A slider that runs up and down has to tell an optical switch when it is 3 mm below its upper end. The datum is a screw pilot for an ST2.2 tapping screw in the slider's flat side face. The face runs from 4.5 mm on one side of the pilot, where the slider's round body stands out from it, to 8.5 mm on the other, and 5.5 mm above and below it. On the longer side, 4.9 mm out, a toothed belt lies in an open vertical slot in this face and must not work its way out. Further out that way the switch's fork opens at 10 mm and ends at 17 mm. Its gap is 6 mm wide, and the middle of the gap is 0.4 mm in front of the face. At the signal height the light beam is 0.5 mm below the pilot. The slider can twist the piece by 0.9 mm. Yearly need: 200.

One flat piece can do both jobs: lie over the belt's slot as a lid, and reach on into the fork as a blade. It is laser cut from 0.8 mm stainless 304 and tumbled to take the edges off near the belt.

The lid, 12.5 × 11 mm, covers the side face but for 0.5 mm beside the round body, so the belt is shut in along all of its clamped length. From its lower half a blade 5 mm high reaches to 13.2 mm from the pilot, 3.2 mm into the fork and 3.8 mm short of its end. The blade's upper edge lies 0.5 mm below the pilot, just where the light beam is at the signal height.

Lying on the face, the sheet has its mid-plane 0.4 mm out, in the middle of the gap. That leaves (6 − 0.8) / 2 = 2.6 mm to either jaw, against 0.9 mm of twist. A single 2.4 mm hole takes the screw.

The model, in FreeCAD:

```python
"""Z flag. The screw's pilot is at Z_FLAG_SCREW, not at the origin; x points away from the fork, y up, and z = 0 lies on the slider's face."""

import FreeCAD as App
import Part
from FreeCAD import Vector

FLAG_T = 0.8
NOSE_X = 85
Z_SWITCH = (58, -27)
Z_ROD_X = NOSE_X
SLIDER_D = 12
TAIL_X = 66.5
TAIL_Z = (-32, -21)
Z_FLAG_SCREW = (75, -26.5)


def z_flag():
    front = Z_ROD_X - SLIDER_D / 2
    points = [
        (Z_SWITCH[0] + 3.8, TAIL_Z[0]),
        (front, TAIL_Z[0]),
        (front, TAIL_Z[1]),
        (TAIL_X, TAIL_Z[1]),
        (TAIL_X, Z_SWITCH[1]),
        (Z_SWITCH[0] + 3.8, Z_SWITCH[1]),
    ]
    outline = Part.makePolygon([Vector(x, y, 0) for x, y in points + points[:1]])
    plate = Part.Face(outline).extrude(Vector(0, 0, FLAG_T))
    pilot = Part.makeCylinder(1.2, FLAG_T + 2, Vector(*Z_FLAG_SCREW, -1))
    return plate.cut(pilot)


result = z_flag()
Part.show(result)
```
